Stones and clippings must not fly out behind a rotary mower, yet cut grass has to pass under its rear edge. This part closes the gap.

Heights count from the line of fixing holes.
- It hangs on the outside of a steel lip, whose lower edge is 22 mm below the line and whose top is 18 mm above it. Eleven M6 screws, 51 mm apart, hold it under a strip that reaches 14 mm below the line.
- The blade's underside runs 70 mm below the line.
- At the lowest cut the ground is 90 mm below the line.
- If the part is folded inward about the lip's edge, for instance in reverse, the turning blade stays at least 71 mm from that edge.
- The gap is 562 mm wide, between the side walls of the mower's deck.
- The chassis leaves 610 mm of width.
- Sun, wet, stones at speed.
- 500 a year.

It has to yield to grass and stop stones, so it is a rubber sheet: natural rubber, 4 mm thick, which bends and takes blows. Plain natural rubber cracks in sun and ozone, most of all where it is bent, so the compound must hold carbon black and an antiozonant.

It will not stop every stone. At 3000 rpm the tip of the 550 mm blade runs at 86 m/s, and the free part of a flap, 69 x 63 x 4 mm, weighs only about 19 g. A stone of the same weight swings it up and flies on, slowed. Before the mower is sold, a thrown-object test on the whole machine must show whether this curtain is enough; until then nobody may stand behind it while the blade turns.

The length follows from three limits. It must hang below the blade, 70 mm down, and clear the ground at 90. I take 85 mm. Below the lip's edge that leaves 63 mm, so a flap folded inward stops at least 8 mm short of the blade.

Six slits part the sheet into seven flaps, so a tuft or stone lifts one and the rest stay down. The slits are 4 mm wide and begin 22 mm below the holes, level with the lip's edge. That leaves 8 mm of whole rubber below the strip. Their round ends resist tearing, and the flaps' lower corners are rounded to 10 mm.

The sheet is 560 mm wide, which leaves 1 mm to each side wall, so the outer flaps can fold inward too. Outline, slits and eleven 6.6 mm holes come from one stroke of a steel-rule die, which is a cheap tool for 500 a year.

CAD program (build123d, mm):

```python
"""Rear curtain."""

from math import acos, tan
from build123d import *

M6_HOLE = 6.6
FLAP_WIDTH, FLAP_ABOVE, FLAP_BELOW, FLAP_THICK, SLIT = 560, 16, 85, 4, 4  # folded back about the lip's edge, a flap stays clear of the blade
FLAP_BOLTS = 11
FLAP_PITCH = 51
STRIP = (540, 28)
FLAP_XS = [(k - FLAP_BOLTS // 2) * FLAP_PITCH for k in range(FLAP_BOLTS)]


def outline(corners):
    """A face through corners (u, v), or (u, v, radius) where one is rounded."""
    spots, ends, edges = [Vector(c[0], c[1]) for c in corners], [], []
    for k, (corner, spot) in enumerate(zip(corners, spots)):
        if len(corner) < 3:
            ends.append((spot, spot))
            continue
        back, on = (spots[k - 1] - spot).normalized(), (spots[(k + 1) % len(spots)] - spot).normalized()
        reach = corner[2] / tan(acos(back.dot(on)) / 2)
        ends.append((spot + back * reach, spot + on * reach))
        edges.append(Edge.make_tangent_arc(ends[-1][0], -back, ends[-1][1]))
    edges += [Edge.make_line(a[1], b[0]) for a, b in zip(ends, ends[1:] + ends[:1]) if (a[1] - b[0]).length > 1e-6]
    face = Face(Wire(edges))
    return face if face.normal_at().Z > 0 else -face


def flap_outline(flaps):
    """A rubber sheet that slits part into flaps below the clamp strip."""
    half, root = FLAP_WIDTH / 2, -STRIP[1] / 2 - 8
    pitch = (FLAP_BOLTS - 1) * FLAP_PITCH / flaps
    slits = [(k - flaps / 2) * pitch for k in range(1, flaps)]
    notch = [(-SLIT / 2, -FLAP_BELOW, 10), (-SLIT / 2, root, SLIT / 2), (SLIT / 2, root, SLIT / 2), (SLIT / 2, -FLAP_BELOW, 10)]
    return [(-half, -FLAP_BELOW, 10), *[(x + u, v, r) for x in slits for u, v, r in notch], (half, -FLAP_BELOW, 10), (half, FLAP_ABOVE, 3), (-half, FLAP_ABOVE, 3)]


REAR_FLAPS = 7
flaps = REAR_FLAPS

with BuildPart() as sheet:
    with BuildSketch():
        add(outline(flap_outline(flaps)))
        with Locations(*[(x, 0) for x in FLAP_XS]):
            Circle(M6_HOLE / 2, mode=Mode.SUBTRACT)
    extrude(amount=FLAP_THICK)

result = sheet.part
```
